Four rollers guide the fork carriage of a 1 t driverless truck in its mast. Each runs on a pin that stands out from the carriage's side cheek.

The cheek is 20 mm S355 plate with a Ø40 through bore. Take its outer face as zero. The roller has a 30 mm bore, 19.5 deep with a closed end, and is 22 wide. Between roller and pin shoulder goes a shim pack, 30 × 42 and 0 to 4 mm thick, which sets the carriage's side play. The shoulder must stand 1 mm outside the cheek, so that the shims clear it.

In the worst case, with a deep pallet, the roller presses across the pin with 10 kN at its middle. The pin itself doesn't turn and never has to come out. Behind the cheek nothing may protrude. We need 480 a year.

Since the pin stays in for good, it is pressed and welded, and so it is turned from weldable S355.

Its Ø40 shank is 17 long: 16 in the cheek and 1 outside as the shoulder. The press fit is 0.06. That leaves the last 4 mm of the bore empty, and the weld lies in there, flush with the cheek's back.

The roller's seat is Ø30 and 19 long. With no shims at all it still ends 0.5 short of the bore's floor, so the roller always rests on its shoulder or shims.

Bending is worst with the thickest pack, when the roller's middle is 4 + 11 = 15 from the shoulder. Then 10,000 × 15 / 2,651 mm³ = 57 MPa, low for S355, so no hardening is needed. Both ends have 1 mm chamfers for pressing.

The model, in CadQuery:

```python
"""Roller pin. z runs outward from the shank's inner end; the cheek's outer face, the brief's zero, is at z = 16."""

import cadquery as cq

PRESS = 0.06
K5 = 0.012
ROLLER_W = 22

PIN_SHANK = 17  # pressed into the carriage's cheek and welded from behind, in the hole

result = (
    cq.Workplane("XY")
    .circle(20 + PRESS / 2)
    .extrude(PIN_SHANK)
    .faces("<Z")
    .edges()
    .chamfer(1)
    .faces(">Z")
    .workplane()
    .circle(15 + K5 / 2)
    .extrude(ROLLER_W - 3)
    .faces(">Z")
    .edges()
    .chamfer(1)
)
```
